Three short beams tie the sides of a simulator's steel ring together near its corners. This part is the upper or lower chord of such a beam. It runs between the edges of two side beams' chords, which are 12 mm thick and lie at the same level. On the tie beam's centre line those edges are 2,032 mm apart, and each stands at 60 degrees to it, closing toward the ring's corner. The centre line lies 980 mm from the machine's middle, and nothing may come nearer to the middle than 850 mm. At a corner two legs push sideways with up to 29 kN each. The ring is used indoors, and hands and cables touch its edges. Yearly need: 36.

If one chord took both legs' sideways push, 58 kN on 175 × 12 mm would be 28 MPa. S355 plate of the side beams' own thickness is therefore ample, and equal thickness lets the ends be butt-welded flush.

At 175 mm wide, the inner edge stays 892.5 mm from the middle. Both ends are cut at 60 degrees to the length, so the plate is a trapezium: 2,133 mm on the inner edge and 1,931 mm on the outer.

Laser cutting gives both mitres in one pass, accurate enough to weld without trimming. The piece is too long to tumble, so its edges get a ground 0.5 mm chamfer on both faces before welding and painting.

CAD program (CadQuery, mm):

```python
"""Cross flange. x = 0 is the tie beam's centre line, 980 mm from the machine's middle; x points toward the ring's corner."""

import math
import cadquery as cq

ROOT3 = math.sqrt(3)
TAN30 = 1 / ROOT3


def reach(x, side):
    """Half the length of a chord at x from the middle, between two sides at 60 degrees that lie at side from it."""
    return (2 * side - x) / ROOT3


EDGE_BREAK = 0.5  # chamfer on the large plates' edges, which hands and cables meet; small plates are tumbled instead
BEAM = 175
FLANGE_T = 12
RING_SIDE = 1545
CROSS_X = 980


def strip(half, slope, width=BEAM):
    """Plan of a bar along y, 2 x half long on its centre line, whose ends lean by slope."""
    w = width / 2
    return [(-w, slope * w - half), (w, -slope * w - half),
            (w, half + slope * w), (-w, half - slope * w)]


CROSS_FLANGE = strip(reach(CROSS_X, RING_SIDE - BEAM), -TAN30)

result = (
    cq.Workplane("XY")
    .polyline(CROSS_FLANGE)
    .close()
    .extrude(FLANGE_T)
    .faces("<Z or >Z")
    .edges()
    .chamfer(EDGE_BREAK)
)
```
